A small brushed motor lies in a drone's arm, clamped lengthwise between a front rib and a rear one. Motors vary in length, and nothing else stops the can from creeping forward, back or round.

What the part between motor and rear rib must do:

- Fill a gap of 1.2 mm behind a motor of 8 mm diameter.
- Bear on a rib that has a 4 mm hole in its middle and supports mainly the lower half.
- Let two 0.8 mm leads out, 1 mm each side of the motor's axis.
- Hold the can against a reaction torque of 1.6 mN m.
- Keep its spring at about 75 °C.

Four go into each drone, 200,000 a year.

A rubber ring does it all: it takes up the length tolerance, pushes the motor onto the front rib and grips by friction. Silicone keeps its spring at 75 °C, and a flat ring can be die-cut from sheet with no mould.

It is 1.5 mm thick in the 1.2 mm gap, so it is squeezed by a fifth. With a modulus of about 2 MPa, over the 13 mm² that the lower half of the rib supports, that gives 0.2 x 2 x 13 = 5 N. At a friction of 0.5 and a mean radius of 2.7 mm, the pad alone holds 7 mN m, four times what is asked.

The outside is 7 mm, inside the can's edge. The 3.6 mm bore clears the leads, whose outer sides are 2.8 mm apart.

The part in build123d (millimetres):

```python
"""Motor pad."""

from functools import cache
from build123d import *

DRAFT = 0.6
MOTOR_PAD_D = 7
MOTOR_PAD = 1.5
MOTOR_PAD_BORE = 3.6
ADD = Mode.ADD
CUT = Mode.SUBTRACT


def circles(plane, points, d):
    with BuildSketch(plane) as sketch:
        with Locations(*points):
            Circle(d / 2)
    return sketch.sketch


def level(z0, z1):
    """The sketch plane at z0 that faces z1, and the sign that y has on it."""
    way = 1 if z1 > z0 else -1
    return Plane((0, 0, z0), x_dir=(1, 0, 0), z_dir=(0, 0, way)), way


def boss(points, d, z0, z1, mode=ADD, draft=DRAFT):
    """Round bosses or holes that narrow from z0 to z1."""
    plane, way = level(z0, z1)
    extrude(circles(plane, [(x, way * y) for x, y in points], d), abs(z1 - z0), taper=draft, mode=mode)


@cache
def make_motor_pad():
    """A silicone ring that presses the motor against its front rib and keeps it from turning"""
    with BuildPart() as ring:
        boss([(0, 0)], MOTOR_PAD_D, 0, MOTOR_PAD, draft=0)
        boss([(0, 0)], MOTOR_PAD_BORE, 0, MOTOR_PAD, CUT, 0)
    return ring.part


result = make_motor_pad()
```
